- Joins the round ram of a hand press to the tool plate below it.
- Ram: 25 mm across. Its flat end stands 20 mm above the tool plate. On its front it has two round seats, 6.5 mm wide and 3 mm deep, 7 and 19 mm above that end.
- Tool plate: four holes for M6 screws from below, on a 28 mm square around the axis, and an 8 mm dowel on the axis.
- A rubber buffer ring, 42 mm outside and 26 mm inside, lies on top of this part, its underside 46 mm above the tool plate.
- Downward thrust: 980 N, at worst 2,200 N. Upward it lifts the tool, a little over 2 kg, and at the top the buffer meets the plate under the press head and stops the ram through this part. A return spring pulls the ram up there with some 60 N; a shove on the lever can make that 2,200 N.
- Two guide rods, 16 mm across, stand 52 mm to each side of the axis and 35 mm behind it, so stay within 60 mm square.
- It must come off for service.
- 12 a year.

Thrust goes straight down: the ram's end bears on the floor of a 25 mm socket, 26 mm deep. Around the dowel hole some 360 mm² are in contact, so even 2,200 N is only 6 MPa. That allows 6061, which keeps the moving mass low.

The block is milled 44 mm square and 46 mm high. The square supports the whole buffer and leaves 9.5 mm of wall beside the ram. In that wall, two M6 set screws from the front reach into the ram's seats. They carry the tool's weight and hold its direction, and at the top stop they take the return spring's pull, some 60 N. A shove of 2,200 N, even on one screw alone with 9 mm of thread in the wall, presses the thread's inner end with some 200 MPa; 6061-T6 yields at 276 MPa. Loosening them frees the ram. First prop the tool from below and hold the lever: otherwise the tool drops on whatever lies under it, and the return spring swings the lever back.

The 20 mm floor takes four M6 threads, 14 mm deep, from below. An 8 mm hole on the axis, in line with the socket, takes the dowel that centres the tool plate.

CAD program (FreeCAD, mm):

```python
"""Ram block."""

import FreeCAD as App
import Part
from FreeCAD import Vector

BACK = Vector(0, 1, 0)
UP = Vector(0, 0, 1)
DOWN = Vector(0, 0, -1)
SIDES = (-1, 1)
PITCH = {6: 1}
DOWEL = 8
LEAD_IN = 0.5
RAM_D = 25
RAM_IN = 26
RAM_BLOCK, RAM_BLOCK_SCREWS, RAM_SET_SCREWS = (44, 46), 28, (7, 19)


def grid(dx, dy):
    return [(i * dx / 2, j * dy / 2) for i in SIDES for j in SIDES]


def bore(d, depth, point, way):
    return Part.makeCylinder(d / 2, depth, point, way)


def seat(d, depth, point, way):
    """A fitted bore with a lead-in."""
    lead_in = Part.makeCone(d / 2 + LEAD_IN, d / 2, LEAD_IN, point, way)
    return [bore(d, depth, point, way), lead_in]


def tapped(m, depth, point, way):
    """A blind tapped hole, drilled three pitches deeper than its thread."""
    pitch = PITCH[m]
    return [bore(m, depth, point, way), bore(m - pitch, depth + 3 * pitch, point, way)]


def panel(width, height, t, corner):
    """A flat cut piece on z = 0."""
    box = Part.makeBox(width, height, t, Vector(-width / 2, -height / 2, 0))
    upright = [e for e in box.Edges if e.BoundBox.ZLength > t / 2]
    return box.makeFillet(corner, upright)


size, height = RAM_BLOCK
holder = panel(size, size, height, corner=4)

top = Vector(0, 0, height)
holes = seat(RAM_D, RAM_IN, top, DOWN)
holes.append(bore(DOWEL, height, top, DOWN))  # a dowel centres the tool plate
for z in RAM_SET_SCREWS:
    holes.append(bore(6, size / 2, Vector(0, -size / 2, height - z), BACK))  # tapped M6
for x, y in grid(RAM_BLOCK_SCREWS, RAM_BLOCK_SCREWS):
    holes += tapped(6, 14, Vector(x, y, 0), UP)

for hole in holes:
    holder = holder.cut(hole)

result = holder.removeSplitter()
Part.show(result)
```
